If a robot's control fails, its elbow swings against this stop on the cast aluminium lower arm, with 3.8 kN at the drive's peak torque and an estimated 40 kN in a blow at full speed. The arm's face has a seat 40 mm in diameter and 6 mm deep with an M12 thread in its floor, and the elbow meets the stop from 6 mm above that face upwards at one end of travel, and from 8 mm at the other. A polyurethane tube 44 mm outside, its bore and length cut to suit, softens the contact; small parts may be renewed after a blow, and 300 are built a year.

An M12 screw alone would bend under 40 kN, so a sleeve round it takes the load. Its 39.85 mm foot fills the seat and puts the force into the arm: its chamfers leave 5 mm of height to bear, and 40 kN over 40 × 5 mm is 200 MPa on the aluminium, without shearing the screw. That is at or above the yield of cast aluminium, some 165 to 205 MPa, so the seat may give in a full blow and must be tested too.

The shank is 24 mm in diameter, bored 13 mm for the screw, and 30 mm long. A 28 mm pad on it is met from 8 to 29 mm up at the worse end of travel, so the force acts about 18.5 mm above the face. A longer sleeve would raise that lever.

The bending stress is 40 kN × 18.5 mm / 1,240 mm³ = 597 MPa. At peak torque it is 57 MPa. The screw's pull adds to it: to keep the foot from tilting in a full blow it takes at least 40 kN × 21.5 mm / 19.4 mm = 44 kN, which presses the shank's 320 mm² with 139 MPa. The side away from the blow then reaches 736 MPa.

Mild steel would fold. Quenched and tempered 42CrMo4, at about 650 MPa yield, takes a slight set on that side, so the sleeve is renewed after a full blow. It should not fold: in bending alone the whole section yields only at 650 MPa × 1,938 mm³ = 1,260 N m, and the screw's pull takes about a tenth off that, against the blow's 740 N m. A test must confirm it.

It is turned from bar and blackened.

CAD program (OpenSCAD, mm):

```openscad
// Stop sleeve.

$fn = 96;

LEAD = 0.5;  // lead-in of seats and spigots
CLEAR = 13;  // M12

// A sleeve in a polyurethane pad, on the arm's inner face. Its sunk foot takes the blow's shear off the screw, and keeps the sleeve from tilting.
foot = 40;
sink = 6;
shank = 24;
length = 30;
STOP_PLAY = 0.15;  // of a sleeve's foot in its seat

module sleeve() {
    r_foot = (foot - STOP_PLAY) / 2;
    r_shank = shank / 2;
    r_bore = CLEAR / 2;

    rotate_extrude()
        polygon([
            // outside
            [r_foot - LEAD, -sink],
            [r_foot, -sink + LEAD],
            [r_foot, -LEAD],
            [r_foot - LEAD, 0],
            [r_shank, 0],
            [r_shank, length - LEAD],
            [r_shank - LEAD, length],
            // inside
            [r_bore + LEAD, length],
            [r_bore, length - LEAD],
            [r_bore, -sink + LEAD],
            [r_bore + LEAD, -sink]
        ]);
}

sleeve();
```
